Close the underside of a spraying drone's nose frame with a removable cover.

Coordinates in mm: x from the centreline, positive to the aircraft's left, y forward from the frame's rear edge, z up from its lower rim. On each side the rim follows (216,0), (216,105), (228,125), (177,218), (181,256), (108,256), (98,246), and stands 1.6 outside that line. M4 threads point down at (±162,30) and (±60,225), from bosses that end at z 77.

Inside are electronic modules, each 76 × 58, at y 48 and x 0 and ±98. They are sealed but warm, and wash water that gets in must run out again. A cable with an 18 mm grommet enters at x −96, y 80.

The cover carries no load beyond air flow and handling. It sees sun, pesticide and the hose, and mechanics take it off for every plug. 20,000 a year.

The threads lie 77 mm above the rim, so the cover has to reach up to them. I mould a shallow pan in ASA, which stands sunlight without paint, with four hollow posts. A short screw goes up inside each post and clamps only its 2 mm end, not a long plastic column.

The pan is 13 mm deep with a 2 mm skin. Its outline follows the frame's rim, and its sides lean in by 12°. The edge stays 0.3 mm below the frame, so the posts seat first and the skin is not bent by the screws.

A moulding of this length varies in shrinkage. The screw holes are therefore slots, 5.6 × 4.5 mm, lying across the aircraft, where the posts are up to 324 mm apart.

Nine slots of 60 × 4 mm in the floor let warm air and water out, most of them below the middle module. An 18 mm hole takes the cable's grommet. The posts' roots are rounded by 1 mm.

The part in CadQuery (millimetres):

```python
"""Front belly. Here y runs aft: the frame's rear edge is at y -110 and its lower rim at z 320; +x is the aircraft's left."""

import math
import cadquery as cq

FRONT = ((205, -277, 365), -28.5)  # pad, heading
DIHEDRAL = 2  # draft of the frame's walls, which widen toward the rim
CAST_WALL = 3
SHELL = 2
COVE = 1
FRONT_LOW = 320
FRONT_DECK = 410
FRONT_WALL_Y = -366
NOSE_WALL_Y = -356
BAY_Y = (-110, 230)
BOSS_H = 10
PAN_H = 13
PAN_GAP = 0.3
FRONT_PAN_SCREWS = [(162, -140), (60, -335)]
WELL_SLOT = (5.6, 4.5)  # the screws' slots lie along x, the cover's longer way, and take up the scatter of its shrinkage
MODULE_Y = -158


def tan(angle):
    return math.tan(math.radians(angle))


def polar(r, angle):
    return r * math.cos(math.radians(angle)), r * math.sin(math.radians(angle))


def pairs(points):
    """The points, each mirrored across x = 0 as well."""
    return [(side * x, y) for x, y in points for side in (1, -1)]


def whole(half):
    """An outline from its half at +x."""
    return half + [(-x, y) for x, y in reversed(half)]


def inset(points, wall):
    """A counter-clockwise outline with each edge moved in by the wall."""
    lines, corners = [], []
    for (ax, ay), (bx, by) in zip(points, points[1:] + points[:1]):
        length = math.hypot(bx - ax, by - ay)
        nx, ny = (ay - by) / length, (bx - ax) / length
        lines.append((nx, ny, nx * ax + ny * ay + wall))
    for (mx, my, c), (nx, ny, d) in zip(lines[-1:] + lines, lines):
        det = mx * ny - my * nx
        corners.append(((c * ny - d * my) / det, (mx * d - nx * c) / det))
    return corners


def on_pad(corner, along):
    pad, heading = corner
    dx, dy = polar(along, heading + 90)
    return pad[0] + dx, pad[1] + dy


FRONT_BOSS_Z = FRONT_DECK - CAST_WALL - BOSS_H
FRONT_PLAN = whole([(98, NOSE_WALL_Y), (108, FRONT_WALL_Y), (181, FRONT_WALL_Y), on_pad(FRONT, -58), on_pad(FRONT, 48), (216, -215), (216, BAY_Y[0])])


def well(d, mouth, end):
    """A tapered shaft that a sunk screw stands in, of diameter d at its end."""
    height = end - mouth
    return cq.Workplane(obj=cq.Solid.makeCone(d / 2 + height * tan(1), d / 2, height, cq.Vector(0, 0, mouth)))


def pan_skin(plan, corner, top, wall=0):
    pad, heading = corner
    flare = (pad[2] - top) * tan(DIHEDRAL)
    points = inset(plan, wall - flare)
    face = cq.Sketch().polygon(points + points[:1]).vertices().fillet(11 - wall)
    return (
        cq.Workplane("XY")
        .placeSketch(face)
        .extrude(PAN_H - wall, taper=12)
        .mirror("XY")
        .translate((0, 0, top))
        .faces("<Z")
        .edges()
        .fillet(4 - wall)
    )


SPRAY_PORT, BELLY_PORT = (-96, -190), 18

low = FRONT_LOW - PAN_H
spots = pairs(FRONT_PAN_SCREWS)

# A shallow tray under the end frame
tray = pan_skin(FRONT_PLAN, FRONT, FRONT_LOW).cut(pan_skin(FRONT_PLAN, FRONT, FRONT_LOW, SHELL))
tray = tray.cut(cq.Workplane("XY", origin=(0, 0, FRONT_LOW - PAN_GAP)).rect(1000, 1000).extrude(5))

# Four hollow posts, coved where they stand on the floor
post = well(10 + 2 * SHELL, low + 1, FRONT_BOSS_Z)
for x, y in spots:
    tray = tray.union(post.translate((x, y, 0)))
tray = (
    tray.edges("%CIRCLE")
    .filter(lambda edge: edge.IsClosed() and abs(edge.Center().z - (low + SHELL)) < 0.001)
    .fillet(COVE)
)

shaft = well(10, low - 1, FRONT_BOSS_Z - SHELL).faces(">Z").edges().fillet(COVE)
for x, y in spots:
    tray = tray.cut(shaft.translate((x, y, 0)))
tray = tray.cut(
    cq.Workplane("XY", origin=(0, 0, FRONT_BOSS_Z - 3)).pushPoints(spots).slot2D(*WELL_SLOT).extrude(6)
)

# Ports through the floor
under = cq.Workplane("XY", origin=(0, 0, low - 1))
spray = under.pushPoints([SPRAY_PORT]).circle(BELLY_PORT / 2).extrude(SHELL + 2)
vents = (
    under.pushPoints([(x, MODULE_Y) for x in range(-48, 49, 12)])  # seven of the nine lie under the middle module
    .slot2D(60, 4, 90)
    .extrude(SHELL + 2)
)

result = tray.cut(spray).cut(vents)
```
